A spring balancer inside a robot's upper arm pulls on this fixed crank while the arm turns round it. Heights are from the shoulder reducer's output face.

- It sits on a fixed steel tube, 41.96 mm in diameter, from 1 to 32.8 mm, with a 6 mm key 25 mm long. The x axis points to the key. Cables leave through the tube, so its end stays open.
- The balancer's eye has a 16 mm bush, from 33 to 50 mm, centred 46 mm from the axis at −10° from x. The eye must be kept from sliding off.
- The arm turns past: up to 16 mm it leaves a 102 mm hole, and bolt heads on a 60 mm radius reach 22 mm.
- A tool can reach in only from the −y side, along a line parallel to y, at x = −30 mm and 22 mm high.
- Pull: up to 5.1 kN. Torque: up to 180 N m, without play.

One per robot, 25 a year.

Torque without play rules out a plain keyed fit, so the hub is slit and clamps the tube with one M10 screw. The key only sets the angle and backs up the grip. The screw lies at x = −30 mm, 22 mm high, where the tool can reach it, in ears opposite the keyway.

The moving bolt heads shape the rest. Up to 23 mm there is only the 62 mm hub with its ears, which stay inside the 102 mm hole. Above that a 9.8 mm thick arm reaches out over the heads with 1 mm to spare.

I mill crank and pin from one block of 42CrMo4, because a pressed-in pin would have only that thin arm to hold it. The pin is 16 mm in diameter: 5.1 kN x 9.2 mm = 47 N m bends its root with about 120 MPa. It is hardened and ground for the bush. An M8 thread in its end takes a screw and washer that keep the eye on.

The model, in CadQuery:

```python
"""Crank. Its arm passes over the heads of the output's bolts. A key clocks it on the tube, and the slit hub grips with 330 N m."""

import math
import cadquery as cq

PITCH = {2.5: 0.45, 3: 0.5, 4: 0.7, 5: 0.8, 6: 1, 8: 1.25, 10: 1.5, 12: 1.75, 20: 2.5}
TAP_DRILL = {2.5: 2.05, 3: 2.5, 4: 3.3, 5: 4.2, 6: 5, 8: 6.8, 10: 8.5, 12: 10.2, 20: 17.5}
CLEAR = {2.5: 2.9, 3: 3.4, 4: 4.5, 5: 5.5, 6: 6.6, 8: 9, 10: 11, 12: 13.5}
KEYS = {8: (2, 1.2, 1), 10: (3, 1.8, 1.4), 12: (4, 2.5, 1.8), 14: (5, 3, 2.3), 42: (6, 3.5, 2.8)}  # DIN 6885 by shaft, smaller on the tube: width, depth in the shaft, depth in the hub
DRILL_POINT = 140
CRANK_R, CRANK_LEAD, CRANK_W, CRANK_ARM_W, CRANK_SEAT, CRANK_HUB, CRANK_BOSS = 46, 10, (1, 32.8), 23, 42, 62, 26
CRANK_EARS = (41, 24)
CRANK_SLIT = 2
CRANK_SCREW = (10, 45)
CRANK_SCREW_AT = (-30, 22)
PIVOT_D = 16
PIVOT_TOP = 50.5
PIVOT_SCREW = (8, 16)


def polar(radius, angle, at=(0, 0)):
    return (at[0] + radius * math.cos(math.radians(angle)), at[1] + radius * math.sin(math.radians(angle)))


def belt(plane, a, ra, b, rb):
    """The outline round two circles."""
    way, spread = math.degrees(math.atan2(b[1] - a[1], b[0] - a[0])), math.degrees(math.acos((ra - rb) / math.dist(a, b)))
    first = [polar(ra, way + t, a) for t in (spread, 180, -spread)]
    second = [polar(rb, way + t, b) for t in (-spread, 0, spread)]
    return (
        plane.moveTo(*first[0])
        .threePointArc(first[1], first[2])
        .lineTo(*second[0])
        .threePointArc(second[1], second[2])
        .close()
    )


def drill_tip(d):
    return d / 2 / math.tan(math.radians(DRILL_POINT / 2))


def tapped(m, depth):
    """Blind threads below the plane; the tap drill goes two pitches deeper."""
    core, deep = TAP_DRILL[m], depth + 2 * PITCH[m]
    return (
        cq.Workplane("XZ")
        .polyline([(0, 0), (m / 2, 0), (m / 2, -depth), (core / 2, -depth), (core / 2, -deep), (0, -deep - drill_tip(core))])
        .close()
        .revolve(360, (0, 0, 0), (0, 1, 0))
    )


SIDE = "XZ"  # x as it is, y up, z toward -y
CRANK_AT = polar(CRANK_R, -CRANK_LEAD)

(m, _), (reach, half) = CRANK_SCREW, CRANK_EARS
width = CRANK_W[1] - CRANK_W[0]
base = cq.Workplane("XY", origin=(0, 0, CRANK_W[0]))

# The hub with the ears of its clamp, and the arm
ears = base.moveTo(-reach / 2, 0).rect(reach, 2 * half).extrude(width).edges("|Z and <X").fillet(2)
hub = (
    base.circle(CRANK_HUB / 2)
    .extrude(width)
    .union(ears)
    .edges("|Z")
    .filter(lambda e: abs(abs(e.Center().y) - half) < 0.01 and 2 - reach + 0.01 < e.Center().x < 0)
    .fillet(6.5)
)
arm = belt(
    cq.Workplane("XY", origin=(0, 0, CRANK_ARM_W)), (0, 0), CRANK_HUB / 2, CRANK_AT, CRANK_BOSS / 2
).extrude(CRANK_W[1] - CRANK_ARM_W)
pivot = (
    cq.Workplane("XY", origin=(*CRANK_AT, CRANK_W[1]))
    .circle(PIVOT_D / 2)
    .extrude(PIVOT_TOP - CRANK_W[1])
    .faces(">Z")
    .edges()
    .chamfer(0.5)
)

seat = base.circle(CRANK_SEAT / 2).extrude(width)
key_width, _, key_depth = KEYS[CRANK_SEAT]
key_reach = CRANK_SEAT / 2 + key_depth
keyway = base.moveTo(key_reach / 2, 0).rect(key_reach, key_width).extrude(width)
slit = base.moveTo(-reach / 2, 0).rect(reach, CRANK_SLIT).extrude(width)
screw_thread = cq.Workplane(SIDE).moveTo(*CRANK_SCREW_AT).circle(m / 2).extrude(-CRANK_HUB)
screw_clearance = cq.Workplane(SIDE).moveTo(*CRANK_SCREW_AT).circle(CLEAR[m] / 2).extrude(CRANK_HUB)

crank = (
    hub.union(arm)
    .union(pivot)
    .cut(seat)
    .cut(keyway)
    .cut(tapped(*PIVOT_SCREW).translate((*CRANK_AT, PIVOT_TOP)))
    .cut(screw_thread)
    .cut(screw_clearance)
    .cut(slit)
)

result = crank
```
